Dust must be kept off the head of a robot's elbow pin, its screws and its grease nipple, which sit in a bore at the side of the arm. The bore is 128 mm across and 24 mm deep in a round face of 170 mm, with three M5 threads equally spaced on a 146 mm circle. The pin's screw heads reach out to a 120 mm circle and up to 2 mm below the face; the nipple in the middle ends 1.5 mm below it. The cap comes off for greasing and otherwise takes only knocks. With one at each side of the elbow, 1,200 are used a year.

A shallow round lid, turned from S235 bar and painted, needs no tooling.

It is 164 mm across, just inside the arm's face, and stands 10 mm proud. A 6 mm spigot with 0.15 mm of play centres it in the bore, so a fitter finds the threads by turning it. The spigot is masked from the paint, as a coat of 0.08 mm would add 0.16 mm to its diameter and use up that play; grease keeps it from rusting.

The spigot reaches down beside the pin's screw heads. The cap is therefore hollowed to 122 mm, which leaves 1 mm round their 120 mm circle and a spigot wall of nearly 3 mm. The hollow goes 4 mm above the arm's face and clears the nipple by 5.5 mm; the lid over it is still 6 mm thick.

The three M5 heads are sunk 5.5 mm, so nothing stands out to catch a bag or hose.

The model, in build123d:

```python
"""Elbow cap."""

import math
from collections import namedtuple
from build123d import *

DRAFT = 1.2
LEAD = 0.8
WIDE_SLIP = 0.15
ROOT_R = 1.5  # fillet at the shoulder of a pin
X, Y, Z = Vector(1, 0, 0), Vector(0, 1, 0), Vector(0, 0, 1)
CUT = Mode.SUBTRACT
CLEAR = {4: 4.5, 5: 5.5, 6: 6.6, 8: 9, 10: 11, 12: 13.5, 16: 17.5, 20: 24}
HEAD = {4: 7, 5: 8.5, 6: 10, 8: 13, 10: 16, 12: 18, 16: 24, 20: 30}
Drilling = namedtuple("Drilling", "place d depth tap thread pitch flat ream sink", defaults=(0, 0, 0, False, False, 0))  # runs down -z of its place


def lift(z):
    return Pos(0, 0, z)


def spaced(count, first=0.0):
    return [first + 360 * k / count for k in range(count)]


def polar(r, angle):
    return r * math.cos(math.radians(angle)), r * math.sin(math.radians(angle))


def ring(place, r, angles):
    return [place * Pos(*polar(r, a)) for a in angles]


def cleared(places, size, depth):
    return [Drilling(p, CLEAR[size], depth) for p in places]


def sunk(places, size, high):
    """Counterbores whose floors lie at the places."""
    return [Drilling(p * lift(high), HEAD[size] + (2 if size > 6 else 1), high, flat=True) for p in places]


def outline(points):
    """A face through corners (u, v), or (u, v, radius) where they are rounded."""
    corners, edges = [], []
    for k, p in enumerate(points):
        here, r = Vector(*p[:2]), p[2] if len(p) > 2 else 0
        a, b = ((Vector(*q[:2]) - here).normalized() for q in (points[k - 1], points[(k + 1) % len(points)]))
        half = math.radians(a.get_angle(b)) / 2
        corners.append((here + a * (r / math.tan(half)), here + (a + b).normalized() * (r / math.sin(half) - r), here + b * (r / math.tan(half))) if r else (here,))
    for k, corner in enumerate(corners):
        if (corners[k - 1][-1] - corner[0]).length > 1e-6:
            edges.append(Edge.make_line(corners[k - 1][-1], corner[0]))
        if len(corner) > 1:
            edges.append(Edge.make_three_point_arc(*corner))
    face = Face(Wire(edges))
    return face if face.normal_at().Z > 0 else -face


def oblong(u0, u1, v0, v1, r=0):
    return [(u0, v0, r), (u1, v0, r), (u1, v1, r), (u0, v1, r)]


def turned(profile, place=Location()):
    """A body of revolution through corners (r, z) about the place's z."""
    return place * Solid.revolve(Plane.XZ * outline(profile), 360, Axis.Z)


def drum(d, z0, z1, place=Location(), bore=0):
    return turned(oblong(bore / 2, d / 2, z0, z1), place)


def slab(points, axis, start, end, edge=0, parting=None):
    """An outline in (y, z), (x, z) or (x, y) drawn along x, y or z; drafted both ways from parting, with its end edges rounded."""
    way, plane = {"x": (X, Plane.YZ), "y": (Y, Plane.XZ), "z": (Z, Plane.XY)}[axis]
    root = start if parting is None else parting
    sketch = Pos(way * root) * (plane * outline(points))
    with BuildPart() as part:
        for level in (start, end):
            if level != root:
                extrude(sketch, abs(level - root), dir=way * math.copysign(1, level - root), taper=0 if parting is None else DRAFT)
        if edge:
            fillet([e for e in part.edges() for level in (start, end) if level != parting and all(abs((e @ t).dot(way) - level) < 1e-3 for t in (0, 0.5))], edge)
    return part.part.solid()


def drilled(holes):
    """What drills and taps take out."""
    bodies = []
    for h in holes:
        point = 0 if h.flat else 0.3 * h.d
        thread = [(h.tap / 2, 0), (h.tap / 2, -h.thread), (h.d / 2, -h.thread)] if h.tap else [(h.d / 2, 0)]
        mouth = [(h.sink / 2, 0), (h.d / 2, (h.d - h.sink) / 2)] if h.sink else thread
        bodies.append(turned([(0, 0), *mouth, (h.d / 2, -h.depth), (0, -h.depth - point)], h.place))
    return bodies


def bored(seats):
    """What facing and boring take out."""
    bodies = []
    for s in seats:
        r = s.d / 2
        wall = [(r, s.mouth - LEAD), (r + LEAD + 0.5, s.mouth + 0.5), (0, s.mouth + 0.5)] if s.mouth else [(r, s.high + 0.5), (0, s.high + 0.5)]
        bodies.append(turned([(0, 0), (r, 0), *wall], s.place))
    return bodies


def machined(casting, seats, holes):
    with BuildPart() as part:
        add(casting)
        for cut in bored(seats):
            add(cut, mode=CUT)
        for flat in (True, False):
            if some := [h for h in holes if h.flat == flat]:
                add(drilled(some), mode=CUT)
    return part.part


def joined(bodies, less=()):
    with BuildPart() as part:
        for body in bodies:
            add(body)
        for body in less:
            add(body, mode=CUT)
    return part.part


def stepped(steps, inside=False, lead=0.5):
    """Corners (r, z) of a row of diameters (d, z0, z1), with each edge that stands out broken."""
    corners, out = [], -1 if inside else 1
    for k, (d, z0, z1) in enumerate(steps):
        before, after = (not 0 <= j < len(steps) or (d - steps[j][0]) * out > 2 * lead for j in (k - 1, k + 1))
        corners += [(d / 2 - out * lead, z0), (d / 2, z0 + lead)] if before and d else [(d / 2, z0)]
        corners += [(d / 2, z1 - lead), (d / 2 - out * lead, z1)] if after and d else [(d / 2, z1)]
    return corners


def hexagon(across, z0, z1):
    return slab([polar(across / math.sqrt(3), a) for a in spaced(6)], "z", z0, z1)


Round = namedtuple("Round", "outer inner holes grooves recesses hexagons socket roots", defaults=((), (), (), (), (), 0, ()))
CAP_SCREWS = (73, spaced(3, 90))
ELBOW_CAP_SCREWS = ring(lift(4.5), *CAP_SCREWS)
ELBOW_CAP = Round(stepped([(128 - WIDE_SLIP, -6, 0), (164, 0, 10)], lead=1), stepped([(122, -6, 4), (0, 4, 10)], True), sunk(ELBOW_CAP_SCREWS, 5, 5.5) + cleared(ELBOW_CAP_SCREWS, 5, 6))
r = ELBOW_CAP

z0, z1 = r.outer[0][1], r.outer[-1][1]
body = turned([*[(*c, ROOT_R) if c in r.roots else c for c in r.outer], *(r.inner[::-1] or [(0, z1), (0, z0)])])
cuts = [drum(2 * d, a, b, bore=d) for d, a, b in r.grooves] + [drum(*recess) for recess in r.recesses]
cuts += [drum(2 * across, a, b) - hexagon(across, a, b) for across, a, b in r.hexagons] + ([hexagon(r.socket, z0, z1)] if r.socket else [])

result = machined(joined([body], cuts), [], r.holes)
```
